This is the floor of a hand-held desk vacuum's head, 100,000 a year. Axis z, shell seam z=0, face −y, bearings from +x, mm.

Fan: 40 dia, back z=−3.1.
Shroud ears: 4.7 sockets, floors z=−3.1, radius 29.5, at 0/120/240°.
Foam seal: radius 33.2–36.2, top z=−2.1.
Motor: 20 dia, 15 across x-flats, face z=0 on foam, 6 dia nose.
Clamp sockets: 4.7, floors z=22.8, at (0,±16).
Cell: 18.4×38 along y, axis x=18.6, z=9.9.
Shell bosses: 4.5, ends z=20.5, radius 29.5, at 51/180/309°.
Eye board: 22×1, y=−30 to −31.
USB board: underside z=6.7, hole (0,23); socket 8.94×3.26, z=9.33.
Dust-cup lip: bore radius 37.6; lugs to radius 36.7, underside z=2.2, at 90° (4° wide), 193° and 347° (12° wide), 25° twist; springy click bumps at 25/128/270°, crests z=4.25, where the lip is cut down to z=3.2 across its full thickness, from 19.5° before each bearing to 28.5° past it.

Loads: 50 N down on clamp, 30 N up on shroud. Dust below, electronics above.

One ABS moulding can hold all these neighbours in place, so I put everything on a 1.4 mm plate whose underside clears the fan by 1 mm.

The motor drops into a flat-sided pocket with 0.15 mm of play; the flats take its torque. Posts at y=±16 carry the clamp. Two saddles cradle the cell, and grooved posts hold the eye board.

The pillars to the shell are hollow, so a driver reaches their screws from below. The shroud's bosses are blind, which keeps dust out of the head.

Round the rim runs a ledge 1.8 mm thick, its top 0.2 mm under the lugs. Three gaps let the lugs in, ramps draw the seal tight, and stops end the 25° twist. Three separate studs ride over the click bumps, so the springy parts carry no lift.

The mould opens along z. One slide at the back forms the USB window and the rear lug's path.

The part in build123d (millimetres):

```python
"""Deck."""

from math import cos, radians, sin, tan
from build123d import *

BODY_R = 40
REAR = 90
DRAFT, RIB_DRAFT = 1, 0.6  # degrees
RIB = 1.2  # ribs and light walls
PLAY = 0.2  # between mouldings
LEAD_IN = 0.3
ROOT_R = 0.5  # where ribs and bosses meet a wall
PILOT_D, CLEAR_D, BOSS_D, WELL_D = 1.6, 2.3, 4.5, 4.6
PILOT_DEPTH = 6
SPIGOT_R, SPIGOT_H = BOSS_D / 2 + 0.1, 1  # a cup that centres a boss
PILLAR_R, PILLAR_BEARINGS, PILLAR_TOP = 29.5, (51, 180, 309), 20.5  # uneven: the deck fits one way, and two stop the cell's ends
SLOTS = 7
LUGS = ((REAR, 4), (REAR + 2 * 360 / SLOTS, 12), (REAR - 2 * 360 / SLOTS, 12))  # bearing and width, in degrees: behind the piers between the dust cup's 7 air slots, and unlike, so the cup fits one way
LUG_Z = 2.2
LUG_PLAY = 0.2
LEDGE_R, LEDGE_Z, LEDGE_TOP = 37.4, 0.2, LUG_Z - LUG_PLAY
TWIST, OPEN_PLAY, ENTRY_PLAY = 25, 0.5, 3.5  # degrees; an entry's play lies toward the open stop and toward the ledge
RAMP_L, RAMP_H, FUNNEL_H = 2, 0.7, 0.6  # the ledge's ends: a ramp above draws the seal tight, and a funnel below finds the lug
STOP_W = 3  # degrees
DETENT_BEARINGS = (25, 128, 270)
FINGER_TOP = 3.2
STUD_W, STUD_BACKING, STUD_R, STUD_Z, STUD_TOP = 3, 1, 38.6, FINGER_TOP + PLAY, 4.5  # the width, and the backing to each side, in degrees
DECK_Z, DECK_T, DECK_R, DECK_RIM_TOP = -2.1, 1.4, 36.3, 5.8
DECK_TOP = DECK_Z + DECK_T
POCKET_H, POCKET_PLAY, POCKET_FLOOR = 8, 0.15, -1
POST_Y, POST_TOP, POST_CORE_D = 16, 22.8, 2.3
SADDLE_Y, SADDLE_TOP = 14, 7.5
GROOVE_DEPTH, GROOVE_TOP = 1.2, 8  # posts that hold the eye board
BEZEL_W, BEZEL_Y, BEZEL_T, BEZEL_TOP = 14, 35, 1.2, 13
BEZEL_WINDOW_W, BEZEL_WINDOW_H = 9.4, 3.7  # round the USB Type-C receptacle's nose
RAIL_X, RAIL_L = 6.6, 8
GATE_PAD_D, GATE_PAD_R, GATE_PAD_BEARING = 4, 30, 150  # under the deck, between guide ring and seal, where nothing passes
MOTOR_D = 20
MOTOR_FLATS = 15
MOTOR_NOSE_D = 6
EARS = 3
EAR_R = 29.5
EAR_Z = DECK_Z - SPIGOT_H
CELL_D, CELL_L, CELL_X = 18.4, 38, 18.6
PAD_T = 2
PAD_SQUEEZE = 0.6
CELL_Z = DECK_TOP + PAD_T - PAD_SQUEEZE + CELL_D / 2
PCB_T = 1
EYE_BOARD_Y = -30
EYE_STEM_W = 22
USB_H = 3.26
USB_BOARD_Z = 6.7
USB_SCREW_Y = 23
USB_Z = USB_BOARD_Z + PCB_T + USB_H / 2
UP = (Align.CENTER, Align.CENTER, Align.MIN)
DOWN = (Align.CENTER, Align.CENTER, Align.MAX)
BACK_PLANE = Plane.XZ.offset(-BEZEL_Y + 1)


def lean(height, angle=DRAFT):
    """How far a wall leans over that height."""
    return height * tan(radians(angle))


def polar(radius, bearing):
    return radius * cos(radians(bearing)), radius * sin(radians(bearing))


PILLARS = [polar(PILLAR_R, bearing) for bearing in PILLAR_BEARINGS]
POSTS = [(0, POST_Y), (0, -POST_Y)]
EAR_SCREWS = [polar(EAR_R, k * 360 / EARS) for k in range(EARS)]
GATE_PAD = polar(GATE_PAD_R, GATE_PAD_BEARING)


def sector(inner, outer, first, last):
    """A part of a ring, between two bearings."""
    with BuildSketch() as outline:
        with BuildLine():
            inside = CenterArc((0, 0), inner, first, last - first)
            outside = CenterArc((0, 0), outer, first, last - first)
            Line(inside @ 0, outside @ 0)
            Line(inside @ 1, outside @ 1)
        make_face()
    return outline.sketch


def turned(*corners):
    """A ring or disc about z, from the corners (radius, height) of its section."""
    with BuildPart() as ring:
        with BuildSketch(Plane.XZ):
            with BuildLine():
                Polyline(*corners, close=True)
            make_face()
        revolve(axis=Axis.Z)
    return ring.part


def pin(diameter, foot, tip):
    """A drafted round pin or core, that diameter at its tip and wider at its foot."""
    return turned((0, foot), (diameter / 2 + lean(abs(tip - foot), RIB_DRAFT), foot), (diameter / 2, tip), (0, tip))


def pilot(mouth, floor):
    """A screw's drafted pilot hole with its lead-in."""
    way = 1 if floor > mouth else -1
    r, taper = PILOT_D / 2, lean(abs(floor - mouth) / 2, RIB_DRAFT)
    return turned((0, mouth), (r + LEAD_IN, mouth), (r + taper, mouth + way * LEAD_IN), (r - taper, floor), (0, floor))


def can_outline(more=0):
    """The motor's flat-sided section."""
    with BuildSketch() as outline:
        Circle(MOTOR_D / 2 + more)
        Rectangle(MOTOR_FLATS + 2 * more, 2 * MOTOR_D, mode=Mode.INTERSECT)
    return outline.sketch


def circles_at(part, height):
    """The round edges at that height, smallest first."""
    edges = part.edges().filter_by(GeomType.CIRCLE).filter_by_position(Axis.Z, height - 0.01, height + 0.01)
    return edges.sort_by(SortBy.RADIUS)


def level_face(part, height):
    """The largest flat face at that height."""
    return part.faces().filter_by(Plane.XY).filter_by_position(Axis.Z, height - 0.01, height + 0.01).sort_by(SortBy.AREA)[-1]


def bezel_window():
    """The opening for the USB-C receptacle's nose."""
    with BuildPart() as prism:
        with BuildSketch(BACK_PLANE):
            with Locations((0, USB_Z)):
                SlotOverall(BEZEL_WINDOW_W, BEZEL_WINDOW_H)
        extrude(amount=-BODY_R)
    return prism.part


def screw_well():
    """The core under a pillar, through which a driver reaches its screw."""
    return pin(WELL_D, DECK_Z, PILLAR_TOP - RIB)


def post_core():
    """The core under a clamp post."""
    return pin(POST_CORE_D, DECK_Z, POST_TOP - PILOT_DEPTH - RIB)


def entry_cutter(bearing, width):
    """The gap in the deck's ledge that lets the lug of that bearing in, a twist away from its place."""
    half = polar(DECK_R, (width + OPEN_PLAY + ENTRY_PLAY) / 2)[1]
    with BuildPart() as entry:
        with BuildSketch(Plane.YZ.rotated((0, 0, bearing - TWIST + (ENTRY_PLAY - OPEN_PLAY) / 2))):
            with BuildLine():
                Polyline((-half - RAMP_L, LEDGE_Z), (half + RAMP_L, LEDGE_Z), (half, LEDGE_Z + FUNNEL_H), (half, LEDGE_TOP - RAMP_H),
                         (half + RAMP_L, LEDGE_TOP), (half + RAMP_L, STUD_TOP), (-half, STUD_TOP), (-half, LEDGE_Z + FUNNEL_H), close=True)
            make_face()
        extrude(amount=BODY_R)
    return entry.part


def deck_fittings():
    """The deck's plate with all that stands on it inside the rim, rounded at the roots."""
    with BuildPart() as plate:
        add(turned((0, DECK_Z), (BODY_R, DECK_Z), (BODY_R, DECK_TOP), (0, DECK_TOP)))
        # motor pocket, whose flats take the torque, and the clamp's posts
        with BuildSketch(Plane.XY.offset(DECK_TOP)):
            add(can_outline(2 * POCKET_PLAY + RIB))
        extrude(amount=POCKET_H, taper=RIB_DRAFT)
        with Locations(*POSTS):
            add(pin(BOSS_D, DECK_TOP, POST_TOP))
        # cell saddles
        with BuildPart() as saddles:
            with BuildSketch(Plane.XY.offset(DECK_TOP)):
                with Locations((CELL_X, SADDLE_Y), (CELL_X, -SADDLE_Y)):
                    Rectangle(CELL_D + 2 * RIB + PLAY, RIB)
            extrude(amount=SADDLE_TOP - DECK_TOP, taper=RIB_DRAFT)
            with Locations((CELL_X, 0, CELL_Z)):
                Cylinder((CELL_D + PLAY) / 2, CELL_L, rotation=(90, 0, 0), mode=Mode.SUBTRACT)
        # pillars for the dome, and bosses for the USB board and the guide ring
        with Locations(*PILLARS):
            add(pin(WELL_D + 2 * RIB, DECK_TOP, PILLAR_TOP + SPIGOT_H))
        with Locations((0, USB_SCREW_Y)):
            add(pin(BOSS_D, DECK_TOP, USB_BOARD_Z))
        with Locations(*EAR_SCREWS):
            add(pin(BOSS_D, DECK_TOP, EAR_Z + PILOT_DEPTH + RIB))
        # posts for the eye board, tied to the rim, and rails for the USB board
        with BuildSketch(Plane.XY.offset(DECK_TOP)):
            with Locations((0, EYE_BOARD_Y - PCB_T / 2)):
                with GridLocations(EYE_STEM_W + PLAY, 0, 2, 1):
                    Rectangle(2 * GROOVE_DEPTH + PLAY, PCB_T + 2 * RIB + 2 * PLAY)
        extrude(amount=GROOVE_TOP - DECK_TOP, taper=RIB_DRAFT)
        with BuildSketch(Plane.XY.offset(DECK_TOP)):
            with Locations((0, EYE_BOARD_Y - PCB_T - RIB)):
                with GridLocations(EYE_STEM_W + PLAY, 0, 2, 1):
                    Rectangle(RIB, 2, align=(Align.CENTER, Align.MAX))
        extrude(amount=DECK_RIM_TOP - DECK_TOP, taper=RIB_DRAFT)
        with BuildSketch(Plane.XY.offset(DECK_TOP)):
            with Locations((RAIL_X, BEZEL_Y + 0.8), (-RAIL_X, BEZEL_Y + 0.8)):
                Rectangle(RIB, RAIL_L, align=(Align.CENTER, Align.MAX))
        extrude(amount=USB_BOARD_Z - DECK_TOP, taper=RIB_DRAFT)
        fillet([edge for root in level_face(plate, DECK_TOP).inner_wires() for edge in root.edges()], ROOT_R)
        # ties from the posts to the pocket
        with BuildSketch(Plane.XY.offset(DECK_TOP)):
            with GridLocations(0, POST_Y + MOTOR_D / 2 - 1, 1, 2):
                Rectangle(RIB, POST_Y - MOTOR_D / 2 - 2.4)
        extrude(amount=POCKET_H - 1, taper=RIB_DRAFT)
        add(turned((DECK_R - ROOT_R, DECK_Z), (BODY_R, DECK_Z), (BODY_R, DECK_RIM_TOP), (DECK_R - ROOT_R, DECK_RIM_TOP)), mode=Mode.SUBTRACT)
    return plate.part


rim_lean, pocket_top = lean(DECK_RIM_TOP - DECK_TOP, RIB_DRAFT), DECK_TOP + POCKET_H
with BuildPart() as lock:  # the ledge, with a stop at each end of a lug's way, and the detents' studs on their backing
    add(turned((DECK_R - ROOT_R, LEDGE_Z), (LEDGE_R, LEDGE_Z), (LEDGE_R, LEDGE_TOP), (DECK_R - ROOT_R, LEDGE_TOP)))
    with BuildSketch(Plane.XY.offset(LEDGE_TOP)):
        for bearing, width in LUGS:
            locked, opened = bearing + width / 2, bearing - width / 2 - TWIST
            add(sector(DECK_R - ROOT_R, LEDGE_R, locked, locked + STOP_W))
            add(sector(DECK_R - ROOT_R, LEDGE_R, opened - OPEN_PLAY - STOP_W, opened))
        for bearing in DETENT_BEARINGS:
            add(sector(DECK_R - ROOT_R, LEDGE_R, bearing - STUD_W - STUD_BACKING, bearing + STUD_BACKING))
    extrude(amount=STUD_TOP - LEDGE_TOP)
    for lug in LUGS:
        add(entry_cutter(*lug), mode=Mode.SUBTRACT)
    with BuildSketch(Plane.XY.offset(STUD_Z)):
        for bearing in DETENT_BEARINGS:
            add(sector(DECK_R, STUD_R, bearing - STUD_W, bearing))
    extrude(amount=STUD_TOP - STUD_Z)
with BuildPart() as bezel:  # round the USB socket, clear of the rear lug's way
    with BuildSketch(Plane.XY.offset(DECK_TOP)):
        with Locations((0, BEZEL_Y - 0.1)):
            Rectangle(BEZEL_W, BEZEL_T + PLAY, align=(Align.CENTER, Align.MIN))
    extrude(amount=BEZEL_TOP - DECK_TOP, taper=RIB_DRAFT)
    add(bezel_window(), mode=Mode.SUBTRACT)
    add(turned((DECK_R - ROOT_R, DECK_Z), (BODY_R, DECK_Z), (BODY_R, DECK_RIM_TOP), (DECK_R - ROOT_R, DECK_RIM_TOP)), mode=Mode.SUBTRACT)
with BuildPart() as pocket:
    with BuildSketch(Plane.XY.offset(POCKET_FLOOR)):
        add(can_outline(POCKET_PLAY))
    extrude(amount=pocket_top - POCKET_FLOOR, taper=-RIB_DRAFT)
    fillet(pocket.edges().group_by(Axis.Z)[0], ROOT_R)
with BuildPart() as deck:
    add(turned((0, DECK_Z), (DECK_R - LEAD_IN, DECK_Z), (DECK_R, DECK_Z + LEAD_IN), (DECK_R, LEDGE_TOP), (DECK_R - rim_lean, DECK_RIM_TOP),
               (DECK_R - RIB + rim_lean, DECK_RIM_TOP), (DECK_R - RIB, DECK_TOP), (0, DECK_TOP)))
    fillet(circles_at(deck, DECK_TOP), ROOT_R)
    add([lock.part, deck_fittings(), bezel.part])
    add(pocket.part, mode=Mode.SUBTRACT)
    chamfer(level_face(deck, pocket_top).inner_wires()[0].edges(), LEAD_IN)
    Cylinder((MOTOR_NOSE_D + PLAY) / 2, -DECK_Z, align=DOWN, mode=Mode.SUBTRACT)
    with Locations(*POSTS):
        add(pilot(POST_TOP, POST_TOP - PILOT_DEPTH), mode=Mode.SUBTRACT)
        add(post_core(), mode=Mode.SUBTRACT)
    # the pillars are hollow, each with a cup that centres a boss of the dome
    with Locations(*PILLARS):
        add(turned((0, PILLAR_TOP), (SPIGOT_R, PILLAR_TOP), (SPIGOT_R + LEAD_IN, PILLAR_TOP + SPIGOT_H), (0, PILLAR_TOP + SPIGOT_H)), mode=Mode.SUBTRACT)
        add(screw_well(), mode=Mode.SUBTRACT)
        Cylinder(CLEAR_D / 2, PILLAR_TOP, align=UP, mode=Mode.SUBTRACT)
    # grooves for the eye board, and a pilot for the USB board
    with BuildSketch(Plane.XY.offset(DECK_TOP)):
        with Locations((0, EYE_BOARD_Y - PCB_T / 2)):
            Rectangle(EYE_STEM_W + 2 * PLAY, PCB_T + PLAY)
    extrude(amount=GROOVE_TOP - DECK_TOP, taper=-RIB_DRAFT, mode=Mode.SUBTRACT)
    with Locations((0, USB_SCREW_Y)):
        add(pilot(USB_BOARD_Z, DECK_TOP), mode=Mode.SUBTRACT)
    # underneath: a spigot and a blind pilot for each ear of the guide ring, and the gate's pad
    with Locations(*EAR_SCREWS):
        add(pin(BOSS_D, DECK_Z, EAR_Z))
        add(pilot(EAR_Z, EAR_Z + PILOT_DEPTH), mode=Mode.SUBTRACT)
    with Locations(GATE_PAD):
        add(pin(GATE_PAD_D, DECK_Z, EAR_Z))

result = deck.part
```
